- A control cart carries its own cable between sites. Design what the coil hangs on.
- The coil is of 17 mm cable, in a bundle up to 110 mm thick. With a tug on it, it loads the part with 150 N.
- It mounts on the outside of a side panel of 2.5 mm sheet, which has two 7.5 mm holes 194 mm apart, one above the other on a line that leans by 26°. Screws are put in from behind, before the panel goes on the cart.
- Nothing may stick out more than 150 mm from the panel, because the cart passes doorways.
- No sharp edges or screw ends where the cable lies.
- Outdoor use, 40 a year.

Two fixings one above the other suggest a bow: a strip that leaves the panel at one hole and returns at the other. The coil hangs over an arm, and the closed end has no tip to catch clothing.

The strip is mild steel, 25 x 6 mm, laser-cut and folded four times, then tumbled and powder-coated. It stands 130 mm out, with 124 mm inside for the 110 mm bundle. The arms are 150 mm apart over their outsides, and the feet turn outward to reach the holes.

If one arm carried all 150 N at its tip, the root would see 150 × 130 / 150 mm³ = 130 MPa, which S235 bears.

The screws come from behind, so the feet are tapped M6 through their 6 mm. Screws of the right length then end flush, and nothing rubs the cable. The bends have a 6 mm inside radius.

CAD program (CadQuery, mm):

```python
"""Cable hanger."""

import cadquery as cq

HANGER = (150, 130, 25, 6)
HANGER_FOOT = 34

HANGER_HOLES = [(0, side * (HANGER[0] / 2 + HANGER_FOOT - 12)) for side in (-1, 1)]

span, deep, wide, thick = HANGER
half = [
    (span / 2 + HANGER_FOOT, 0),
    (span / 2 - thick, 0),
    (span / 2 - thick, deep - thick),
    (span / 2, deep),
    (span / 2, thick),
    (span / 2 + HANGER_FOOT, thick),
]
inner, outer = half[:3], half[3:]
outline = [(-y, z) for y, z in inner] + inner[::-1] + outer[::-1] + [(-y, z) for y, z in outer]

hanger = cq.Workplane("YZ").polyline(outline).close().extrude(wide / 2, both=True)

# Inside of the bends
hanger = (
    hanger.edges("|X")
    .filter(lambda e: abs(e.Center().y) < span / 2 + 1 and 1 < e.Center().z < deep - 1)
    .fillet(thick)
)

# Outside of the bends
hanger = (
    hanger.edges("|X")
    .edges("<Z or >Z")
    .filter(lambda e: abs(e.Center().y) < span / 2 + 1)
    .fillet(2 * thick)
)

holes = cq.Workplane("XY").pushPoints(HANGER_HOLES).circle(6 / 2).extrude(thick)

result = hanger.cut(holes)
```
